A cover closes the rear of a servo motor and comes off whenever a dealer services the resolver behind it. It meets a housing 115 mm square with 12 mm corner radii and a 102 mm bore. From the axis, the housing has M4 threads 50 mm sideways and 33 mm up or down, and 13 mm wide pockets at 45 by 45 mm in which screw heads lie below the face. The shaft's 10 mm tail turns at 3000 rpm and stands 1.5 mm out of the joint plane. Behind that plane there is 30 mm of free room. Water jets and coolant must not get in, and the seal may stick after years of heat. The volume is 3,000 a year.

A thin, wide plate with a shallow hollow suits pressure die casting, so it is A380, with only the joint face, spigot and holes machined.

The plate is 6 mm thick. Inside, it is hollowed to leave 3 mm, which gives the shaft's tail 1.5 mm of clearance. A 6 mm long spigot, 0.06 mm smaller than the bore, centres the cover and carries an O-ring in a 1.6 mm deep groove; a 2 mm cord is squeezed by 20%. The seal doesn't depend on how flat the plate lies.

Four countersunk M4 screws leave nothing standing out behind.

An O-ring that has stuck would invite a screwdriver in the joint. Two M4 threads, at 33 by 50 mm on opposite corners, let two of the cover's own screws push it off. They bear on solid parts of the housing's end and lie outside the O-ring, so they need no plugs.

The part in CadQuery (millimetres):

```python
"""Rear cover."""

import cadquery as cq

FRAME = 115
CORNER_R = 12
COVER_T = 6
LEAD_IN = 0.5
DRAFT_IN = 2
REGISTER = 102
SPIGOT_L, SPIGOT_PLAY = 6, 0.06
CORD_GROOVE_W = 2.7
CORD_GROOVE_DEPTH = 1.6
CORD_AT = 2.8
COVER_SCREW_PITCH = (100, 66)
COVER_WALL, COVER_BORE, COVER_EDGE_R = 3, 93, 2
JACK_AT = ((33, 50), (-33, -50))  # two of the cover's own screws push it off its O-ring here
CLEAR = {3: 3.4, 4: 4.5, 6: 6.6}
SINK = {3: 6.8, 4: 9}


def half_section(points):
    """Half section of a round piece, from (diameter, z)."""
    return cq.Workplane("XZ").polyline([(d / 2, z) for d, z in points]).close()


def spigot_outline(register, face, way):
    """(diameter, z) from the joint face along a spigot with its O-ring groove to its end."""
    d, root = register - SPIGOT_PLAY, register - 2 * CORD_GROOVE_DEPTH
    near, far = CORD_AT - CORD_GROOVE_W / 2, CORD_AT + CORD_GROOVE_W / 2
    steps = [(d, 0), (d, near), (root, near), (root, far), (d, far), (d, SPIGOT_L - LEAD_IN), (d - 2 * LEAD_IN, SPIGOT_L)]
    return [(dia, face + way * z) for dia, z in steps]


def spigot_section(register, face, way):
    return half_section([(0, face), *spigot_outline(register, face, way), (0, face + way * SPIGOT_L)])


def rear_cover_plate():
    outline = cq.Sketch().rect(FRAME, FRAME).vertices().fillet(CORNER_R)
    return (
        cq.Workplane("XY")
        .placeSketch(outline)
        .extrude(-COVER_T, taper=DRAFT_IN)
        .faces("<Z")
        .edges()
        .fillet(COVER_EDGE_R)
    )


def rear_cover_room():
    """Room for the shaft's tail."""
    return (
        cq.Workplane("XY")
        .workplane(offset=SPIGOT_L)
        .circle(COVER_BORE / 2)
        .extrude(COVER_WALL - COVER_T - SPIGOT_L, taper=2 * DRAFT_IN)
        .faces("<Z")
        .edges()
        .fillet(2)
    )


cover = (
    rear_cover_plate()
    .union(spigot_section(REGISTER, 0, 1).revolve(360, (0, 0, 0), (0, 1, 0)))
    .cut(rear_cover_room())
    .faces("<Z")
    .workplane(origin=(0, 0, -COVER_T))
    .rarray(*COVER_SCREW_PITCH, 2, 2)
    .cskHole(CLEAR[4], SINK[4], 90)
    .copyWorkplane(cq.Workplane("XY"))
    .pushPoints(JACK_AT)  # M4, outside the O-ring
    .hole(4)
)

result = cover
```
